Carries a robotic thumb and swings it ±90° about a shaft. Datum: where the thumb's centre line crosses the shaft's axis; v runs along the shaft, x is square to both.

- Shaft: 3.98 mm, turns with this part.
- Yoke: bush faces at v = -7.75 and 9.75; the slot's end is 9 mm behind the axis.
- Thumb's first link: hinged 17 mm out on a 2.02 mm pin along x, bending ±55°; 11.9 mm wide over its bushes.
- Four 0.6 mm tendons pass the shaft at v = ±1.5 and ±5.7, each a full turn round a 5.2 mm roller, 2.1 wide.
- At the hinge they must arrive at (x, v) = (2.9, ±5.1), (-1.2, 2.7) and (-2.7, -2.7). Those from v = 1.5 and 5.7 come up on the wrong side in x.
- A touch lead passes from thumb to shaft.
- Swing torque: 1.0 N m, 1.7 in a knock.
- 200 a year.

Everything here is about getting four tendons through a part that also carries the thumb. I mill it from 7075, since the fins between the tendons are thin and the hinge pin is pressed in.

A drum of 16 mm diameter and 17.4 mm length fills the yoke with 0.05 mm of play at each end. Four slots, 2.2 mm wide, take the rollers, and the fins between them act as the rollers' flanges. The thinnest fin is 0.8 mm.

Two tendons go straight up through 2 mm holes. The other two must change sides, so each has a pocket for a small sheave, both on one 2 mm pin. A punch hole behind that pin lets it out again. It cuts 0.45 mm into the touch lead's hole, so the lead must be drawn out first.

A 1.5 mm cross pin locks drum to shaft: 1,740 N mm over 4 mm puts 435 N on each side of it. It leans 15° to miss the sheaves' pin. The touch lead runs in a 1.4 mm hole inside a 2 mm fin. The fork's gap is 12 mm.

The part in CadQuery (millimetres):

```python
"""Thumb root. The origin is on the hinge pin, 17 mm out from the brief's datum: X along the pin, Y along v, Z toward the thumb's tip. The shaft's axis is at Z = -17."""

import math
import cadquery as cq

LEAD_IN = 0.3
KNUCKLE_SIZE = (17.4, 17)
CORNER_R = 6.5
SILL = 6.4  # from the hinge pin to the fork's floor
CHEEK_R = 8
CHEEK_HALF = 6.3
FORK = 6
FORK_BLEND = 0.76
PIN_SEAT = 2
PEG_D = 1.5
ROOT_LEN, ROOT_R, ROOT_V, ROOT_HALF, ROOT_NECK = 17, 8, (-7.7, 9.7), 7.3, ((6.5, -13), (9, -9))
TRACKS, TRACK_W, TRACK_TOP = (-5.7, -1.5, 1.5, 5.7), 2.2, 6.2
ROOT_WAYS, ROOT_WAY_D, ROOT_WAY_LEN = [(3.1, TRACKS[0]), (-2.8, -2)], 2, 12  # two tendons go straight on to the hinge
TURN_PIN_X = 0.9
TURN_PIN_DEPTH = 11.8
SHEAVE_POCKET = 7.4
SHEAVE_POCKET_R = 0.85
ROOT_PIN_V, ROOT_PIN_LEAN, PUNCH_D = 8.2, 15, 1.3  # both pins of the root can be punched out; the cross pin leans to pass the sheaves' pin
SHAFT_BORE = 4
ROOT_WIRE_V = sum(TRACKS[:2]) / 2
ROOT_WIRE_D = 1.4


def reamed(d, length):
    """A bore along X about the origin, with a lead-in at each end."""
    r, end = d / 2, length / 2
    return (
        cq.Workplane("XY")
        .polyline([
            (-end, 0), (-end, r + LEAD_IN), (-end + LEAD_IN, r),
            (end - LEAD_IN, r), (end, r + LEAD_IN), (end, 0),
        ])
        .close()
        .revolve(360, (0, 0), (1, 0))
    )


def side_view(foot):
    """The link seen along its pin, mitred at the joint so that it folds square to either side."""
    reach = CHEEK_HALF + 2.4
    shoulder = -SILL - reach + CHEEK_HALF
    cheek_top = math.sqrt(CHEEK_R**2 - CHEEK_HALF**2)
    return (
        cq.Workplane("YZ")
        .moveTo(reach, foot)
        .lineTo(reach, shoulder)
        .lineTo(CHEEK_HALF, -SILL)
        .lineTo(CHEEK_HALF, cheek_top)
        .threePointArc((0, CHEEK_R), (-CHEEK_HALF, cheek_top))
        .lineTo(-CHEEK_HALF, -SILL)
        .lineTo(-reach, shoulder)
        .lineTo(-reach, foot)
        .close()
    )


# knuckle
half = [*ROOT_NECK, (ROOT_NECK[1][0], 10)]
neck = (
    cq.Workplane("XZ")
    .polyline([*half, *((-x, z) for x, z in half[::-1])])
    .close()
    .extrude(ROOT_HALF, both=True)
)
root = (
    cq.Workplane("XY", origin=(0, 0, ROOT_NECK[0][1]))
    .box(*KNUCKLE_SIZE, 25, centered=(True, True, False))
    .edges("|Z")
    .fillet(CORNER_R)
    .intersect(side_view(-ROOT_LEN).extrude(10, both=True))
    .intersect(neck)
)

# barrel around the shaft
root = root.union(
    cq.Workplane("XZ", origin=(0, ROOT_V[1], -ROOT_LEN)).circle(ROOT_R).extrude(ROOT_V[1] - ROOT_V[0])
)

# fork and hinge pin
fork = (
    cq.Workplane("XY", origin=(0, 0, SILL))
    .box(2 * FORK, 20, 4 * SILL)
    .edges("|Y")
    .fillet(FORK_BLEND)
)
root = root.cut(fork).cut(reamed(PIN_SEAT, KNUCKLE_SIZE[0]))

# tendon tracks and ways
tracks = (
    cq.Workplane("XY", origin=(0, 0, -ROOT_LEN - 10))
    .pushPoints([(0, v) for v in TRACKS])
    .box(20, TRACK_W, TRACK_TOP + 10, centered=(True, True, False))
)
ways = cq.Workplane("XY").pushPoints(ROOT_WAYS).circle(ROOT_WAY_D / 2).extrude(-ROOT_WAY_LEN)
root = root.cut(tracks).cut(ways)

# sheave pockets
pockets = (
    cq.Workplane("XY", origin=(0, 0, -ROOT_LEN))
    .pushPoints([(TURN_PIN_X, v) for v in TRACKS[2:]])
    .box(SHEAVE_POCKET, TRACK_W, ROOT_LEN, centered=(True, True, False))
    .edges("|Z")
    .fillet(SHEAVE_POCKET_R)
)
root = root.cut(pockets)

# shaft, wire and cross pin
shaft = cq.Workplane("XZ", origin=(0, 0, -ROOT_LEN)).circle(SHAFT_BORE / 2).extrude(15, both=True)
wire = cq.Workplane("XY").center(0, ROOT_WIRE_V).circle(ROOT_WIRE_D / 2).extrude(-ROOT_LEN)
cross_pin = (
    cq.Workplane("XY", origin=(0, ROOT_PIN_V, -ROOT_LEN))
    .circle(PEG_D / 2)
    .extrude(ROOT_R + 0.5, both=True)
    .rotate((0, 0, -ROOT_LEN), (0, 1, -ROOT_LEN), -ROOT_PIN_LEAN)
)
root = root.cut(shaft).cut(wire).cut(cross_pin)

# the sheaves' pin and its punch hole
turn_pin = (
    cq.Workplane("XZ", origin=(TURN_PIN_X, ROOT_V[1], TRACK_TOP - ROOT_LEN))
    .circle(PIN_SEAT / 2)
    .extrude(TURN_PIN_DEPTH)
)
punch = cq.Workplane("XZ", origin=(TURN_PIN_X, 0, TRACK_TOP - ROOT_LEN)).circle(PUNCH_D / 2).extrude(10)
root = root.cut(turn_pin).cut(punch)

result = root
```
